- An opening under a drone's nose gives access to the camera. This part frames it from inside: it backs the seam and holds the removable panel that closes the opening.
- Datum: x aft, z up, y from the centreline.
- Seen from the side, the opening's edge runs from the belly up through (-822, 433), along to (-632, 417) and down again near x -630. It wraps under the belly to the same line on the other flank.
- Fuselage skin and panel are both 1.5 mm thick and flush outside. Outer surface: half width 118 and belly z 381 at x -820; 128 and 360 at x -600.
- The skin is in two halves that meet on the centreline, across the opening's front and rear edges.
- The panel is fixed at x -826 and x -635, 35 mm each side of the centreline, and comes off often.
- Load: about 25 N of suction on the panel, plus its weight.
- 40 needed a year.

The rim has to follow a doubly curved skin all round a closed opening, so I sinter it in PA12 as one ring. That also ties the two skin halves together where the opening cuts their seam.

Its outside lies 1.7 mm under the fuselage surface: 1.5 mm of skin and 0.2 mm of glue. It is 2.3 mm thick. Seen from the side it reaches 10 mm beyond the opening's edge, for the bond, and 12 mm inside it, as a ledge for the panel.

At 25 N, the four screws near the centreline are ample for strength, but alone they would leave the panel's flanks loose: each runs some 95 mm round the fuselage beyond its screws, and the ledge only stops it from moving inward. 25 N over about 200 x 260 mm is 0.0005 N/mm². Under that, a flat strip of 1.5 mm PA12 95 mm long bends out by 10 mm, and the panel's slight curve lengthwise still leaves about 3 mm. So the rim has four more bosses, 6 mm below the opening's upper edge: at x -808, z 426 and at x -646, z 412 on each flank. Between these a flank can only bow over 162 mm, and its curve round the fuselage, 11 mm deep, stiffens it: as a beam it moves 5 x 0.0475 N/mm x 162⁴ / (384 x 1700 N/mm² x 1530 mm⁴) = 0.2 mm. Its outer half, 48 mm, adds at most 0.7 mm, even if it bends like a flat strip, so the edge lifts by less than 1 mm.

A 2.3 mm ledge is too thin to hold a thread that is used often, so each screw gets a boss 8 mm across and over 8 mm long. The panel comes off often, and a tapping screw wears out its thread in PA12 after some ten uses, so each boss has a 4 mm hole for a brass M3 insert 5.7 mm long, pressed in hot from outside until it is flush. An M3 x 8 button-head screw reaches through the panel and the whole insert.

The panel's designer is asked for eight 4 mm holes, square to the skin: at the brief's four places and at the four on the flanks. They leave 0.5 mm all round each screw, since both parts are sintered and won't match exactly.

The part in build123d (millimetres):

```python
"""Belly rim."""

import math
from bisect import bisect
from functools import cache
from build123d import *

SUB, BOTH = Mode.SUBTRACT, Mode.INTERSECT
SIDES = (-1, 1)
GLUE = 0.2  # bond line under every skin
HULL = [(-1122, 10, 489, 509, 499, 2), (-1080, 42, 457, 547, 498, 2), (-980, 82, 415, 597, 496, 2.1), (-820, 118, 381, 647, 495, 2.3),
        (-600, 128, 360, 666, 495, 2.5), (-350, 128, 353, 667, 498, 2.8), (-100, 128, 353, 661, 502, 3), (100, 126, 356, 641, 502, 3),
        (240, 116, 369, 618, 503, 2.8), (320, 94, 408, 603, 514, 2.4), (365, 62, 463, 587, 525, 2)]
TIP_X = HULL[0][0]
END_X = HULL[-1][0]
SKIN, LIP = 1.5, 4  # depth of the skin's inside and of the lips under the seams
BELLY = [(-840, 340), (-822, 433), (-632, 417), (-628, 340)]
BELLY_SCREWS = [(-826, 35), (-635, 35)]
BELLY_CORNERS = [(-808, 426), (-646, 412)]  # x and height of the screws that hold the panel's flanks


def rod(a, b, d):
    a, b = Vector(a), Vector(b)
    return Solid.make_cylinder(d / 2, (b - a).length, Plane(a, z_dir=b - a))


def curve(points, closed=False):
    return Edge.make_spline(list(points), periodic=closed, parameters=list(range(len(points) + closed)))


def steps(a, b, count):
    return [a + (b - a) * k / count for k in range(count + 1)]


def solve(function, low, high):
    """Where function changes its sign between low and high."""
    sign = function(low) > 0
    for _ in range(30):
        middle = (low + high) / 2
        low, high = (middle, high) if (function(middle) > 0) == sign else (low, middle)
    return (low + high) / 2


def across(sketch):
    """A side view carried right through the fuselage."""
    return Solid.extrude(Plane.XZ.offset(-200) * sketch.face(), (0, -400, 0))


def stretch(x):
    """A measure along the fuselage that spreads out its blunt ends."""
    return math.sqrt(x - TIP_X + 28) - 0.6 * math.sqrt(END_X + 35 - x)


def fair(knots, values):
    """The natural cubic spline through the values."""
    h = [b - a for a, b in zip(knots, knots[1:])]
    bend = [0.0] * len(knots)
    for _ in range(60):
        for k in range(1, len(h)):
            kink = (values[k + 1] - values[k]) / h[k] - (values[k] - values[k - 1]) / h[k - 1]
            bend[k] = (6 * kink - h[k - 1] * bend[k - 1] - h[k] * bend[k + 1]) / (2 * (h[k - 1] + h[k]))

    def value(u):
        k = min(max(bisect(knots, u) - 1, 0), len(h) - 1)
        b = (u - knots[k]) / h[k]
        a = 1 - b
        return a * values[k] + b * values[k + 1] + ((a ** 3 - a) * bend[k] + (b ** 3 - b) * bend[k + 1]) * h[k] ** 2 / 6
    return value


HULL_LINES = [fair([stretch(row[0]) for row in HULL], [row[k] for row in HULL]) for k in range(1, 6)]


def hull_spot(x, turn):
    """A point of the skin and its outward normal; turn is 0 on the right flank and 90 on the crown."""
    def yz(x, turn):
        half, belly, crown, mid, full = (line(stretch(x)) for line in HULL_LINES)
        c, s = math.cos(math.radians(turn)), math.sin(math.radians(turn))
        k = (abs(c) ** full + abs(s) ** full) ** (-1 / full)
        return complex(half * c * k, mid + (crown - mid if s > 0 else mid - belly) * s * k)
    here, round_it, along = yz(x, turn), yz(x, turn + 0.01) - yz(x, turn - 0.01), (yz(x + 0.01, turn) - yz(x - 0.01, turn)) / 0.02
    out = -1j * round_it / abs(round_it)
    return Vector(x, here.real, here.imag), Vector(-(along * out.conjugate()).real, out.real, out.imag).normalized()


def hull_point(x, turn, depth=0.0):
    point, out = hull_spot(x, turn)
    return point - Vector(0, out.Y, out.Z) * (depth / (1 - out.X ** 2))


def flank_turn(x, z):
    return solve(lambda turn: hull_point(x, turn).Z - z, -90, 90)


def hull_at(x, y, way):
    """The spot of the crown (way 1) or the belly (-1) over x, y."""
    return hull_spot(x, solve(lambda turn: hull_point(x, turn).Y - y, 0, 180 * way))


HULL_TURNS = steps(0, 360, 32)[:-1]


@cache
def hull(depth, x0, x1):
    """The fuselage from x0 to x1, so deep under its skin."""
    count = max(4, round((stretch(x1) - stretch(x0)) / 1.7))
    inner = [solve(lambda x: stretch(x) - u, x0, x1) for u in steps(stretch(x0), stretch(x1), count)[1:-1]]
    return Solid.make_loft([Wire([curve([hull_point(x, turn, depth) for turn in HULL_TURNS], True)]) for x in (x0, *inner, x1)])


def belly_line(grow):
    """The belly panel from the side."""
    with BuildSketch() as side:
        Polygon(*BELLY[::-1], align=None)
        offset(amount=grow, kind=Kind.INTERSECTION)
        fillet(side.vertices().sort_by(Axis.Y)[-2:], max(10 + grow, 2))
    return side.sketch


BELLY_SPOTS = [hull_at(x, side * y, -1) for x, y in BELLY_SCREWS for side in SIDES]
BELLY_SPOTS += [hull_spot(x, turn) for x, z in BELLY_CORNERS for turn in (180 - flank_turn(x, z), flank_turn(x, z))]


def under(spots, start, end, d):
    """A cylinder under each spot, from one depth to another."""
    return [rod(p - n * start, p - n * end, d) for p, n in spots]


BELLY_XS = (BELLY[0][0] - 14, BELLY[-1][0] + 14)

with BuildPart() as rim:
    add(hull(SKIN + GLUE, *BELLY_XS))
    add(across(belly_line(10)).cut(across(belly_line(-12))), mode=BOTH)
    add(hull(LIP, BELLY_XS[0] - 2, BELLY_XS[1] + 2), mode=SUB)
    add(under(BELLY_SPOTS, 2.6, 11, 8))
    add(under(BELLY_SPOTS, 0, 12, 4), mode=SUB)  # for brass M3 inserts

result = rim.part
```
